We need the piston that meters air in a 16-channel electronic pipette, one per channel, 48,000 a year.

One plate carries all 16. Its top face, at zero volume, is the datum. It is 3 mm thick, with Ø2.2 holes at 4 mm pitch. It rises 11 mm to draw and sinks 12.3 mm for blow-out and tip ejection. A 1.5 mm rubber pad, backed 2.3 mm above the datum, must press on each piston, squeezed by 0.2 mm.

The fixed seal is a greased EPDM O-ring, 1.9 × 0.7, in a Ø3.05 pocket 16.8 to 17.6 mm below the datum. It may sit 0.1 mm off line. The Ø2.1 cylinder below it ends at 42.1 mm. Seal drag is 7 N / 16 = 0.44 N.

Every channel must sweep 30 µL within ±1%, without its own correction. Ethanol vapour may reach the piston.

Stroke and seal settle the diameter. At Ø1.9 the area is 2.835 mm², so 30 µL takes 10.6 of the 11 mm, and the ring is squeezed 18%. Volume follows the square of the diameter: an error of 0.0095 mm is already 1%, and no channel is corrected alone. So the piston is cold headed from 316 stainless wire, which bears ethanol, and then ground.

The head, Ø3.2 × 1, uses about 2.8 mm of wire. That is 1.5 diameters, short enough to upset without buckling. It overlaps the plate's hole by 0.5 mm all round and leaves 0.8 mm to the next head. Held only by its head, the piston can float 0.15 mm sideways and follow its seal.

The shank is 29.4 mm long. Fully down, it stops 0.4 mm above the cylinder's end. Fully up, its full diameter still reaches 0.3 mm below the seal pocket. The end tapers to Ø1.5 over 0.5 mm, so that it enters the squeezed ring without cutting it.

The model, in build123d:

```python
"""Piston, head up. z = 0 is the top of the head, 1 mm above the plate's top face, so the brief's datum lies at z = -1."""

from build123d import *

PISTON_D, PISTON_LENGTH, PISTON_HEAD_D, PISTON_HEAD = 1.9, 30.4, 3.2, 1


def turned(*profile):
    """A solid of revolution about z from (radius, z) corners."""
    with BuildPart() as part:
        with BuildSketch(Plane.XZ):
            Polygon(*profile, align=None)
        revolve(axis=Axis.Z)
    return part.part


r, head = PISTON_D / 2, PISTON_HEAD_D / 2

result = turned((0, -PISTON_LENGTH), (r - 0.2, -PISTON_LENGTH), (r, 0.5 - PISTON_LENGTH), (r, -PISTON_HEAD), (head, -PISTON_HEAD), (head, -0.2), (head - 0.2, 0), (0, 0))
```
